- Closes the leg's side of an unlocked knee hinge and holds its fork apart.
- Datum: the knee axis, with forward and up positive.
- A flat thigh bar, 20 mm wide and centred 20 forward, forms the other side. The clear gap between the two must be 9.2 mm.
- Two M5 screws come through that bar at (20, 41) and (20, 61).
- A tongue with a disc of 23 mm radius turns in the gap through 120°.
- The 8 mm pivot pin runs in a flanged bush, 10 mm outside, with 4.5 mm below its flange.
- A 6 mm dowel at (15.0, -4.0) crosses the gap and stops the tongue at both ends of travel.
- Load: 130 N m against a stop, shared with a second hinge, so 65 N m here.
- A foam pad on the back faces the knee; nothing may stand out there.
- Indoors, with sweat. 20 a year.

At a radius of 15.5 mm, 65 N m puts 4.2 kN on the dowel. Half goes into this side: 2,100 / (6 × 5) = 70 MPa in a 5 mm plate, which 6061-T6 carries easily.

Plate and spacer are milled as one piece. A loose spacer would add a joint to the 9.2 mm gap that sets the hinge's end play. The block stands 9.2 mm above the plate and fills heights 32 to 70, so it clears the tongue's 23 mm disc by 9 mm. Both M5 threads run through its full 14.2 mm.

Round the axis the plate is a disc of 24 mm radius, which covers the tongue. Blended shoulders lead it into the 20 mm width of the bar.

The bush bore is 10 H7. The dowel's bore is 0.02 mm under size, so the dowel stays here and only locates the bar. Both bores have a small lead-in. The back is flat for the pad. Anodising protects against sweat.

The model, in FreeCAD:

```python
"""Hinge cheek. X points forward and Y down from the knee axis, so heights above the axis are negative here; z = 0 is the back."""

import math
import FreeCAD as App
import Part
from FreeCAD import Vector

KNEE_OFFSET = 20  # the knee axis lies behind the bars, so that the cuffs clear each other
BAR_W = 20
FORK_GAP = 9.2  # tongue, the pin's collar, a washer, two bush flanges and 0.2 of play
CHEEK_T = 5
CHEEK_R = 24
HEAD_SHOULDER, HEAD_NECK, HEAD_BLEND = 14, 28, 8  # where a hinge head runs into its bar
BUSH_D = 10
LEAD_IN = 0.3
DOWEL_D = 6
DOWEL_TIGHT = 0.02
STOP_R = 15.5
STOP_ANGLE = 15
CHEEK_BLOCK, CHEEK_SCREWS = (32, 70), (41, 61)  # inner hinge: the spacer block and its screws, above the axis
FAR = 150  # reach of a cut that goes through everything


def polar(radius, degrees):
    return radius * math.cos(math.radians(degrees)), radius * math.sin(math.radians(degrees))


def head(radius, end, height, end_r=3):
    """A hinge's disc, run out into the width of a bar, along Y to end."""
    way, half = math.copysign(1, end), BAR_W / 2
    front, rear = KNEE_OFFSET + half, KNEE_OFFSET - half

    def touch(point, turn):
        return polar(radius, math.degrees(math.atan2(point[1], point[0]) + turn * way * math.acos(radius / math.hypot(*point))))

    shoulder = (front, way * HEAD_SHOULDER)
    neck = (rear, way * HEAD_NECK)
    corners = [touch(shoulder, -1), shoulder, (front, end), (rear, end), neck, touch(neck, 1)]
    points = [Vector(x, y, 0) for x, y in corners]
    arc = Part.Arc(points[-1], Vector(0, -way * radius, 0), points[0]).toShape()
    outline = Part.Wire(Part.makePolygon(points).Edges + [arc])
    solid = Part.Face(outline).extrude(Vector(0, 0, height))
    for places, size in (([shoulder, neck], HEAD_BLEND), (corners[2:4], end_r)):
        edges = [e for e in solid.Edges
                 if any(math.dist((e.CenterOfMass.x, e.CenterOfMass.y), p) < 0.01 for p in places)]
        solid = solid.makeFillet(size, edges)
    return solid


def stop_at(way):
    """The stop dowel, in a fork that runs toward +Y (1) or -Y (-1) from the axis; this cheek runs toward -Y."""
    return polar(STOP_R, -way * STOP_ANGLE)


def cheek(block, bores, screws):
    height = CHEEK_T + FORK_GAP
    piece = head(CHEEK_R, block[0], height)
    # The part of a cheek's outline that stands up as the fork's spacer ends at block[1]
    cuts = [Part.makeBox(2 * FAR, FAR, FAR, Vector(-FAR, block[1], CHEEK_T))]
    for (x, y), d in bores:
        cuts.append(Part.makeCylinder(d / 2, CHEEK_T + 2, Vector(x, y, -1)))  # H7
        cuts.append(Part.makeCone(d / 2, d / 2 + LEAD_IN, LEAD_IN, Vector(x, y, CHEEK_T - LEAD_IN)))
    for y in screws:
        cuts.append(Part.makeCylinder(2.5, height + 2, Vector(KNEE_OFFSET, y, -1)))  # M5
    for tool in cuts:
        piece = piece.cut(tool)
    return piece.removeSplitter()


low, high = CHEEK_BLOCK
bores = [((0, 0), BUSH_D), (stop_at(-1), DOWEL_D - DOWEL_TIGHT)]  # the dowel is tight in the cheek

result = cheek((-high, -low), bores, [-z for z in CHEEK_SCREWS])
Part.show(result)
```
